We need the platform that carries the video computer and the radio inside a small camera drone, one in each of 100 aircraft a year. Datum: the centreline and the deck's underside, y aft.

It rests on four flange tabs of the chassis, with M3 nuts at x = ±13.5, y = -54.5 and 61.5. The chassis is 43.6 mm wide.

The computer (42 x 55 mm) is centred at y = 26, with M3 holes at x = ±17.4, 48 mm apart in y. The radio (42 x 34 mm) is centred at y = -24, holes at x = ±17.4, 26 mm apart. Both modules' undersides lie at z = 6. Their sockets are 20 mm wide, hang 3 mm lower and open aft on the computer, forward on the radio. Leads come up from below and need 5.5 mm beyond the module's end to turn.

Modules and cooler weigh about 0.12 kg. Dry, warm air.

Everything here lies in one plane, so this is a laser-cut flat of 1.5 mm 5052 without a bend, 43.6 x 127 mm. The load is about 1 N, and 6 N in a 5 g landing, so the sheet only has to hold the fasteners.

The leads decide the shape. Two windows 21 mm wide open under the modules. The rear one runs from y = 0 to 63, past the computer's end at 53.5. The front one runs from -50 to -9, past the radio's end at -41. Each lead has its 5.5 mm to turn, and a 9 mm bar between the windows ties the sides together.

The side rails are 11.3 mm wide. They take eight 4.2 mm holes for self-clinching standoffs, which hold the modules at z = 6 and need no nuts below. Their centres lie only 4.4 mm from the deck's outer edge, 1.6 mm short of the roughly 6 mm that such M3 standoffs ask for: pressed in freely, they would bulge the edge and grip less. The modules fix the holes and the chassis the width, so the standoffs are pressed in with the deck lying in a fixture, whose slot, 43.6 mm wide, backs both long edges and keeps the metal from spreading; the program's note on the holes calls for it. The four chassis holes are 3.4 mm; at the rear, 1.3 mm of metal remains between hole and window.

The part in build123d (millimetres):

```python
"""Deck."""

from build123d import *

CLEAR = {2: 2.4, 2.5: 2.9, 3: 3.4}
SHEET_T = 1.5
PLATE_X = 21.8
DECK_Y, DECK_SCREW_X, DECK_SCREW_Y = (-60, 67), 13.5, (-54.5, 61.5)
MODULE_HOLE_X = 17.4
COMPUTER_Y = 26
COMPUTER_PITCH = 48
RADIO_Y = -24
RADIO_PITCH = 26
CUT = Mode.SUBTRACT
DECK_SCREWS = [(side * DECK_SCREW_X, y) for side in (1, -1) for y in DECK_SCREW_Y]
MODULES = [(COMPUTER_Y, COMPUTER_PITCH), (RADIO_Y, RADIO_PITCH)]
MODULE_POSTS = [(a * MODULE_HOLE_X, y + b * pitch / 2) for y, pitch in MODULES for a in (1, -1) for b in (1, -1)]

with BuildPart() as part:
    with BuildSketch():
        with Locations((0, sum(DECK_Y) / 2)):
            RectangleRounded(2 * PLATE_X, DECK_Y[1] - DECK_Y[0], 2)
        for (y, pitch), end in zip(MODULES, (1, -1)):
            with Locations((0, y + 5.5 * end)):
                RectangleRounded(21, pitch + 15, 2, mode=CUT)
        with Locations(*DECK_SCREWS):
            Circle(CLEAR[3] / 2, mode=CUT)
        with Locations(*MODULE_POSTS):
            Circle(4.2 / 2, mode=CUT)  # for self-clinching standoffs, pressed in with both long edges backed by a fixture
    extrude(amount=SHEET_T)

result = part.part
```
